The lower end of a router's vertical ball screw turns in a 6004 bearing, 42 outside and 12 wide, which must be free to slide as the screw grows. Its holder mounts on a flat aluminium saddle plate, 25 mm thick, with the screw's axis 30 mm from the plate. The slide passes 60 mm from the plate, and its carriages leave 146 mm between them, centred on the screw. The holder also carries the slide's bottom stop, a rubber buffer with an M6 stud, 44 mm to one side of the axis; a runaway drive can press on it with 6 kN. The bearing must stay in line with another at the top. Forty a year.

A block milled from 6061-T6 fills the space there is: 58 deep, 136 wide and 25 high. That leaves 2 mm to the slide and 5 to each carriage.

The 42 H7 bore runs right through, so the 12 mm bearing can slide with the screw, which carries its thrust at the other end. Around the bore 7 mm of wall remain in front and 9 behind.

Two M8 screws pass through from the front, 56 mm each side of the axis. The stop is their worst case. Pressing 30 mm off the saddle, it tips the block about its lower edge: 6,000 x 30 / 12.5 = 14.4 kN, of which the nearer screw takes 12.9 kN. An M8 of class 12.9 can be tightened well above that.

Two 10 mm dowels in the back keep the bearing in line when the block is taken off.

The model, in CadQuery:

```python
"""Lower support."""

import cadquery as cq

PITCH = {3: 0.5, 4: 0.7, 5: 0.8, 6: 1, 8: 1.25, 10: 1.5, 12: 1.75, 16: 1.5, 20: 2.5}  # M16 is the fine thread of cable glands
CLEAR = {3: 3.2, 4: 4.5, 5: 5.5, 6: 6.6, 8: 9, 10: 11, 12: 13.5}
SINK = {5: (10, 5.5), 6: (11, 6.5), 8: (15, 9), 12: (20, 12.5)}  # counterbores for ISO 4762: diameter, depth
DOWEL = 10
BLOCK = {30: (45, 6, 60, 97.4, 70, 40, 40, 10), 25: (40, 5.5, 48, 84, 58, 35, 35, 8), 20: (30, 4.6, 44, 77.5, 50.5, 36, 32, 6)}
Y_RAIL_L = 2580
Y_SEAT = (Y_RAIL_L, 35, 18)
Z_BUFFER = (25, 20, 6, 12)
BEAM = (200, 350, 8)
SADDLE = (300, 755, 25)
SADDLE_X = BEAM[0] / 2 + Y_SEAT[2] + BLOCK[25][0]
SCREW_X = SADDLE_X + SADDLE[2] + 30
BEARING = (20, 42, 12)
SUPPORT = (58, 136)
LOWER_SUPPORT_H = 25
SUPPORT_SCREW_Y = 56
Z_BUFFER_Y = 44
SUPPORT_DOWEL_Y = 41

SCREW_OFF = SCREW_X - SADDLE_X - SADDLE[2]

# A block across the ball screw, screwed to the saddle; its top is z = 0.
support = cq.Workplane("XY", origin=(-SCREW_OFF, 0, -LOWER_SUPPORT_H)).box(
    SUPPORT[0], SUPPORT[1], LOWER_SUPPORT_H, centered=(False, True, False)
)

# Reamed dowel holes with a lead-in
support = (
    support.faces("<X")
    .workplane(origin=(-SCREW_OFF, 0, -LOWER_SUPPORT_H / 2))
    .pushPoints([(-SUPPORT_DOWEL_Y, 0), (SUPPORT_DOWEL_Y, 0)])
    .hole(DOWEL, 16)  # H7
    .faces("<X")
    .edges("%CIRCLE")
    .chamfer(0.5)
)

# Counterbored screw holes
support = (
    support.faces(">X")
    .workplane(origin=(SUPPORT[0] - SCREW_OFF, 0, -LOWER_SUPPORT_H / 2))
    .pushPoints([(-SUPPORT_SCREW_Y, 0), (SUPPORT_SCREW_Y, 0)])
    .cboreHole(CLEAR[8], *SINK[8])
)

# Bearing bore with a lead-in
support = (
    support.faces(">Z")
    .workplane(origin=(0, 0, 0))
    .hole(BEARING[1])  # H7; the bearing floats in it
    .faces(">Z")
    .edges("%CIRCLE")
    .chamfer(0.5)
)

# Blind thread, drilled two pitches deeper
m = Z_BUFFER[3 - 1 + 1]
support = (
    support.faces(">Z")
    .workplane(origin=(0, Z_BUFFER_Y, 0))
    .cboreHole(
        round(Z_BUFFER[2] - PITCH[Z_BUFFER[2]] + 0.01, 1),
        Z_BUFFER[2],
        15,
        15 + 2 * PITCH[Z_BUFFER[2]],
    )
)

result = support
```
